Three air pistons in a row have to act as one with the rod of a bought cylinder. This part holds them together, passes their push forward, and lets air in to them. Datum: its front face.

On that face sits a 5x15 needle thrust bearing, held by an M4 shoulder screw with 8 mm of thread. The pistons, each 15 long with a 10 mm bore, fill 8 to 53. Behind them is the cylinder's 16 mm rod, tapped M8x1.25 for 13 mm and drilled 3 mm through. Air arrives by that hole and must reach the back of every piston, where a groove leads outward from the bore. None may escape forward.

The front end works inside a 17 mm bore. Push is up to 3,950 N, return pull up to 740 N, air up to 0.7 MPa. 300 a year.

It is a long screw with an air duct in it, turned from C45 bar and blackened.

The head is 16 mm across, so it clears the 17 mm bore and bears on nearly the whole end of the front piston. Two flats, 14 across and 8 long, take the spanner. Behind the head a close 10 mm pilot, 5 long, centres the front piston and carries an O-ring groove; this stops air going forward.

From there the shank drops to 8 mm. In the pistons' 10 mm bores that leaves a 1 mm gap all round, which serves as the air gallery to all three grooves. A 3 mm hole from the rear meets a 2.5 mm cross hole at 44, ahead of the thread.

The thread enters the cylinder rod by 11 mm of its 13. With the air hole, about 29.5 mm² remain there, so the return pull adds only 740 / 29.5 = 25 MPa.

CAD program (OpenSCAD, mm):

```openscad
// Tie rod.

$fn = 96;
eps = 0.01;

PLAY = 0.04;
GLAND = 1.3;
GLAND_W = 2;
BAR_D = 16;
SHOULDER_THREAD = [4, 8];
FLATS = 14;
FLATS_L = 8;
STACK_T = 15;
STAGES = 3;
PISTON_BORE = 10;
AIR_WAY = 3;
AIR_PORT = 2.5;
TIE_PILOT = 5;
TIE_ENGAGED = 11;
TIE_THREAD = 14;
CLAMP_THREAD = 8;

// A turned outline as [radius, z] points, with its chamfers.
// Each row is [diameter, z] or [diameter, z, chamfer].
function chamfered(rows) = [
    for (k = [0 : len(rows) - 1])
        let (size = rows[k][2], p = [rows[k][0] / 2, rows[k][1]])
        each is_undef(size) ? [p] : [
            for (row = [rows[(k + len(rows) - 1) % len(rows)], rows[(k + 1) % len(rows)]])
                let (q = [row[0] / 2, row[1]])
                p + (q - p) * size / norm(q - p)
        ]
];

TIE_L = FLATS_L + STAGES * STACK_T + TIE_ENGAGED;
TIE_OUT = [
    [BAR_D, 0, 0.3], [BAR_D, FLATS_L],
    [PISTON_BORE - PLAY, FLATS_L], [PISTON_BORE - PLAY, FLATS_L + TIE_PILOT, 0.3],
    [CLAMP_THREAD, FLATS_L + TIE_PILOT], [CLAMP_THREAD, TIE_L, 1]
];
TIE_GLAND = [PISTON_BORE, FLATS_L + (TIE_PILOT - GLAND_W) / 2];
TIE_PORT = TIE_L - TIE_THREAD - 2 * AIR_WAY;

module shaft(rows, glands = []) {
    rotate_extrude()
        difference() {
            polygon(chamfered([[0, rows[0][1]], each rows, [0, rows[len(rows) - 1][1]]]));
            for (g = glands)
                translate([g[0] / 2 - GLAND, g[1]])
                    square([2 * GLAND, GLAND_W]);
        }
}

// Two flats at the lower end of the rod.
module spanner_flats(across, length) {
    for (x = [-across, across])
        translate([x - across / 2, -BAR_D / 2 - eps, -eps])
            cube([across, BAR_D + 2 * eps, length + 2 * eps]);
}

d = SHOULDER_THREAD[0];
length = SHOULDER_THREAD[1];

difference() {
    shaft(
        [[d, length + 2], [d, 0], each TIE_OUT, [AIR_WAY, TIE_L, 0.5], [AIR_WAY, TIE_PORT - AIR_WAY]],
        glands = [TIE_GLAND]
    );
    spanner_flats(FLATS, FLATS_L);
    translate([0, 0, TIE_PORT])
        rotate([90, 0, 0])
            cylinder(d = AIR_PORT, h = BAR_D, center = true);
}
```
